The lid of a robot's wrist closes the drive's chamber and carries the customer's two tool sockets with their circuit board.

Datum: the wrist's swing axis (y rearward) and its flat top, 43 mm above that axis.

- Opening in the top: 44 mm wide, y −36 to 64. At y −36 two housings meet, perhaps with a small step, and the lid must seal across it.
- M3 threads at x ±26.5, y −6 and 52.
- Gasket: closed-cell foam 1.5 mm thick, to be squeezed to 1.0 mm and no further.
- Sockets: two, M8 × 1 panel thread 7 mm long, 11 mm hexagon, side by side.
- Board: 38 × 60 × 1.6 mm, M2.5 holes at 28 × 44 mm, with solder joints on its upper side.
- The wrist swings in a fork whose floor is 101 mm from the axis; keep within 95 mm.
- Tool cables get pulled. IP54. 200 a year.

Pulled cables load the socket threads, so the lid is milled from 6061-T6 plate and not printed in plastic. Its roof is 4.5 mm thick, which gives each M8 × 1 socket four full threads. The sockets stand 27 mm apart, ahead of the board. Their threads reach below the roof and clear the hollow's front wall there by 2.4 mm; in a lid that started at y −41 they would run 0.5 mm into it.

The lid is 61 × 114 mm and starts at y −44, in the middle 8 mm past the seam between the housings. The step crosses the foam beside the opening, where the arched front falls back, and there 4.5 mm of foam lies outside the opening's corners. A front edge at y −41 would leave only 1.6 mm, too little to rely on across a step. The foam needs the same front edge, so its designer is asked to start it at y −44 too. Four feet, 1 mm high, stand round the screws on the wrist's top. They stop the lid when the foam is down to 1.0 mm, and further tightening can't crush it.

A 3.5 mm hollow underneath clears the solder joints. Four lands left in it take the board's M2.5 screws, so board, sockets and lid come off as one.

The top is 9 mm above the wrist with a 6 mm bevel. Its rear edge passes 84 mm from the swing axis. Screw heads lie in notches open to the side.

CAD program (CadQuery, mm):

```python
"""Wrist lid."""

import math
import cadquery as cq

GASKET_GAP = 1
LID_FOOT_R = 2.5
LID_ARCH, LID_CORNER, LID_ROOF = 75, 9, 2.5
WRIST_HIGH = 43
WRIST_LID_HALF, WRIST_LID_Y, WRIST_LID_H, WRIST_LID_CHAMFER, WRIST_LID_SCREWS = 30.5, (-44, 70), 9, 6, (26.5, (-6, 52))
SOCKET_X = 13.5
SOCKET_Y = -27
TOOL_BOARD_AT = (0, 24)
TOOL_BOARD_HOLES = ((14, 22), (-14, -22), (14, -22), (-14, 22))
TOOL_BOARD_Z = WRIST_HIGH + GASKET_GAP
DRILL_POINT = 140
SCREW_CLEARANCE = 3.4  # M3
SCREW_GRIP = 3
BOARD_THREAD, BOARD_THREAD_DEPTH = 2.5, 4.4
BOARD_DRILL, BOARD_DRILL_DEPTH = 2.05, 5.6
SOCKET_THREAD = 8


def level(z):
    return cq.Workplane("XY", origin=(0, 0, z))


def lid_outline(start, end, inset=0):
    """Straight sides and arched ends."""
    half, arch = WRIST_LID_HALF - inset, LID_ARCH - inset
    front, rear = WRIST_LID_Y[0] + inset, WRIST_LID_Y[1] - inset
    sag = arch - math.sqrt(arch**2 - half**2)
    return (
        level(start)
        .moveTo(-half, front + sag)
        .threePointArc((0, front), (half, front + sag))
        .lineTo(half, rear - sag)
        .threePointArc((0, rear), (-half, rear - sag))
        .close()
        .extrude(end - start)
        .edges("|Z")
        .fillet(LID_CORNER - inset / 4)
    )


def side_slots(start, end, points, radius):
    """Slots that run outwards from each point (x, y) to (2x, y)."""
    x = abs(points[0][0])
    return (
        level(start)
        .pushPoints([(1.5 * px, py) for px, py in points])
        .slot2D(x + 2 * radius, 2 * radius)
        .extrude(end - start)
    )


top = WRIST_HIGH + WRIST_LID_H
screws = [(side * WRIST_LID_SCREWS[0], y) for y in WRIST_LID_SCREWS[1] for side in (1, -1)]
board_screws = [(TOOL_BOARD_AT[0] + x, TOOL_BOARD_AT[1] + y) for x, y in TOOL_BOARD_HOLES]
screw_level = WRIST_HIGH + SCREW_GRIP

part = lid_outline(WRIST_HIGH + GASKET_GAP, top).faces(">Z").edges().chamfer(WRIST_LID_CHAMFER)

# notches for the screw heads
part = part.cut(side_slots(screw_level, top, screws, 3.1))

# the foot that takes the screw's force off the gasket
part = part.union(level(WRIST_HIGH).pushPoints(screws).circle(LID_FOOT_R).extrude(GASKET_GAP))
part = part.cut(level(WRIST_HIGH).pushPoints(screws).circle(SCREW_CLEARANCE / 2).extrude(SCREW_GRIP))

# the room inside, with a boss for each screw of the tool board
room_top = top - LID_ROOF - 2
room = (
    lid_outline(WRIST_HIGH, room_top, 9)
    .cut(side_slots(WRIST_HIGH, room_top, board_screws, 3))
    .edges("|Z")
    .filter(lambda e: abs(e.Center().x) > 21 and -2 < e.Center().y < 50)
    .fillet(3.2)
)
part = part.cut(room)

# the threads for the tool board
tapped = (
    cq.Workplane("XZ")
    .polyline(
        [
            (0, 0),
            (BOARD_THREAD / 2, 0),
            (BOARD_THREAD / 2, BOARD_THREAD_DEPTH),
            (BOARD_DRILL / 2, BOARD_THREAD_DEPTH),
            (BOARD_DRILL / 2, BOARD_DRILL_DEPTH),
            (0, BOARD_DRILL_DEPTH + BOARD_DRILL / 2 / math.tan(math.radians(DRILL_POINT / 2))),
        ]
    )
    .close()
    .revolve(360, (0, 0, 0), (0, 1, 0))
)
for x, y in board_screws:
    part = part.cut(tapped.translate((x, y, TOOL_BOARD_Z)))

# the threads for the tool sockets
part = part.cut(
    level(room_top)
    .pushPoints([(side * SOCKET_X, SOCKET_Y) for side in (1, -1)])
    .circle(SOCKET_THREAD / 2)
    .extrude(LID_ROOF + 2)
)

result = part
```
